In a sack gripper a 3 mm plate, 360 x 460 mm, is pressed onto the sack by a central air cylinder with up to 196 N and an 80 mm stroke, and two upright guides, 165 mm either side of the cylinder, must keep it from turning and tilting. Each guide stands on the plate over a 9 mm hole and slides in a fixed bronze bush of 16.1 mm bore and 38 mm length, whose top is 186 mm above the plate when the plate is fully down. The push may come at the plate's edge, 230 mm from the middle, the air is full of abrasive dust, and 1,200 guides are needed a year.

The guide must still fill its bush with the plate fully down. That takes 186 mm, and I make it 200, so 14 mm stand out above the bush.

A push at the plate's edge tips it with 196 x 0.23 = 45 N m. Shared by two guides of 16 mm diameter, that is about 60 MPa of bending at the tapped end, so strength is no concern. Wear is, with dust in a bronze bush. I therefore use hardened and ground shafting, which is bought to size and needs no turning or grinding. It is simply cut to length.

Only its skin is hard. The core can still be tapped, so one M8 thread, 18 mm deep, in the lower end takes a screw through the plate. The 0.1 mm of play in the bush lets the guide slide freely even when the two are not quite parallel.

Under a push at the plate's edge, though, short bushes waste the cylinder's force. The sack's push, on its arm of 230 mm, presses the guides against the top and the bottom of their bushes. On 38 mm of bush, at a friction of 0.2 for the dust, that brakes with 2 x 0.2 x 230 / 38 = 2.42 times the sack's push. The guides don't jam, since the cylinder pushes in the middle, but only 196 / 3.42 = 57 N reach the sack. I therefore ask the bush's designer for 100 mm instead of 38, with the added 62 mm at the lower end. The bushes then brake with 0.92 times the sack's push, and 196 / 1.92 = 102 N reach it. The raised plate still clears them by 6 mm, and the guide stays 200 mm long.

CAD program (OpenSCAD, mm):

```openscad
// Guide rod.

$fn = 96;
eps = 0.01;

GUIDE = [16, 200];  // diameter, length

m = 8;
pitch = 1.25;
thread = 18;

// A tapped hole going up from z = 0, with its tap drill running on past the thread.
module tapped(m, pitch, thread) {
    d = m - pitch;
    deep = thread + 3 * pitch;
    rotate_extrude()
        polygon([
            [0, -eps],
            [m / 2, -eps],
            [m / 2, thread],
            [d / 2, thread],
            [d / 2, deep],
            [0, deep + 0.3 * d]
        ]);
}

difference() {
    cylinder(d = GUIDE[0], h = GUIDE[1]);
    tapped(m, pitch, thread);
}
```
